When a DC contactor opens, a coil in series with its contacts makes the field that pushes the arc away. Design that coil. Its axis is x.

- 600 A continuous, at 3.5 A/mm² or less; 2,400 A while breaking.
- At least 2,200 ampere-turns at 600 A, wound right-handed from the line end.
- Inside it: an insulating sleeve, 45.6 mm outside.
- At its ends: insulating washers with faces at x −31.2 and 27.2.
- Line end: brazed into a hollow of 45.1 mm radius in a plate between x −30 and −22.
- Contact end: brazed into a hollow of the same radius, between x 18 and 27.
- Both hollows face the same way and reach 25 to 30 degrees either side of their middle.
- Combs 3.7 mm thick must fit between turns to keep them apart in a short circuit.
- 2,000 a year.

Both joints are on the same side, so the number of turns is whole apart from the laps. Three turns give 1,800 ampere-turns, too few; four give 2,400.

The bar is 22 × 8 mm copper: 600/176 = 3.4 A/mm². Wound on edge, with the 22 mm standing radially, it packs four turns and the laps into 58 mm of the 58.4 mm between the washers. A pitch of 12 mm leaves 4 mm between turns for the combs.

The mean radius is 34 mm. The bore is then 46 mm, 0.2 mm clear of the sleeve all round, and the rim at 45 mm leaves 0.1 mm for braze. The outer edge stretches by 11/34 = 32% in winding, which calls for soft copper. The inner edge shortens as much and swells: a flat 8 mm bar would grow there to about 8/√0.68 = 9.7 mm, too thick for the washers and the combs. So the bar is drawn with a taper, about 6.6 mm thick at the inner edge and 9.2 mm at the outer, and winds to an even 8 mm. A trial winding must settle the taper.

The bar runs 30 degrees past the middle of each hollow, so each joint uses the hollow's whole length, more than 40 mm. Cold, the 890 mm of bar loses about 31 W at 600 A.

The part in FreeCAD (millimetres):

```python
"""Blowout coil. Bar wound on edge, right-handed: its field drives the arc away from the contacts.

Drawn along z, which is the brief's x. The origin is on the axis, level with the middle of
the bar's line end, at the brief's x -27. The hollows' middle is 30 degrees on from that end.
"""

import math

import FreeCAD as App
import Part
from FreeCAD import Vector

BAR_W = 22
BAR_T = 8
BAR_R = 34
BAR_PITCH = 12
TURNS = 4
LAP = 30
COIL_ANGLE = TURNS * 360 + 2 * LAP

path = Part.makeHelix(BAR_PITCH, BAR_PITCH * COIL_ANGLE / 360, BAR_R)

# Bar section, square to the start of the helix
lead = math.atan2(BAR_PITCH, 2 * math.pi * BAR_R)
start = Vector(BAR_R, 0, 0)
across = Vector(BAR_W / 2, 0, 0)
up = Vector(0, -math.sin(lead), math.cos(lead)) * (BAR_T / 2)
corners = [
    start - across - up,
    start + across - up,
    start + across + up,
    start - across + up,
]
section = Part.makePolygon(corners + [corners[0]])

coil = Part.Wire(path).makePipeShell([section], True, True)

result = coil
Part.show(result)
```
